Cell suspension leaves a supply bottle through its polypropylene cap, and we need the passage that joins the hose inside the bottle to the one outside, 60 a year. The cap's top is 4 mm thick, with a 5.9 mm hole whose axis is 8.7 mm from the wall of the bottle's neck; both hoses are silicone, 4.8 mm bore and 7.9 mm outside, and need 10 mm of length to grip. Up to 2.8 mL/s flows through, no liquid or air may leak past the passage in the cap, and the cap is autoclaved at 121 °C with the passage and hoses in place.

The joint in the cap must stay tight through every autoclave cycle, so the stem is polypropylene like the cap and can be welded to it. It starts as 6 mm tube with a 3 mm bore, and a lathe cuts a barb on each end; 60 a year would not pay for a mould.

The tube is 0.1 mm larger than the hole, so it holds itself while it is welded. The barbs are no wider than the tube, so the stem can be pushed through the cap.

Each barb starts at 4.6 mm, which enters the 4.8 mm hose, grows to 6 mm over 4 mm, and drops to a 5 mm waist where the hose closes in behind the edge. The wall there is still 1 mm.

Of the 45 mm length, the two grips take 20 mm. The 25 mm between them leaves bare tube on both sides of the cap, so the hoses stay off the weld. At 2.8 mL/s the speed is 2,800 / 7.07 = 400 mm/s.

CAD program (build123d, mm):

```python
"""Draw stem."""

from math import radians, tan
from build123d import *

PORT_D = 6
PORT_BORE = 3
DRAW_L = 45
STEM_TIP, STEM_WAIST, STEM_BARB, STEM_GRIP = 4.6, 5, 4, 10  # barb for hose of 4.8 bore


def route(points, radii):
    """Straights through the points, with a bend of each radius at the corners."""
    points = [Vector(p) for p in points]
    edges, start = [], points[0]
    for before, corner, after, radius in zip(points, points[1:], points[2:], radii):
        u, v = (before - corner).normalized(), (after - corner).normalized()
        half = radians(u.get_angle(v)) / 2
        reach = radius / tan(half)
        edges.append(Edge.make_line(start, corner + u * reach))
        start = corner + v * reach
        if radius:
            edges.append(Edge.make_tangent_arc(corner + u * reach, -u, start))
    return Wire([*edges, Edge.make_line(start, points[-1])])


def line_of(corners):
    """Corners are (x, y) or (x, y, radius)."""
    return route([c[:2] for c in corners], [c[2] if c[2:] else 0 for c in corners[1:]])


def outline(*corners):
    return Face(line_of([*corners, corners[0]]))


def turned(*corners):
    revolve(Plane.XZ * outline(*corners), Axis.Z)


def barb(tip, way):
    """Its outline, from the tip inward."""
    return [(d / 2, tip + way * z) for d, z in ((STEM_TIP, 0), (PORT_D, STEM_BARB), (STEM_WAIST, STEM_BARB), (STEM_WAIST, STEM_GRIP))]


with BuildPart() as stem:
    turned((PORT_BORE / 2, 0), *barb(0, 1), (PORT_D / 2, STEM_GRIP), (PORT_D / 2, DRAW_L - STEM_GRIP), *barb(DRAW_L, -1)[::-1], (PORT_BORE / 2, DRAW_L))

result = stem.part
```
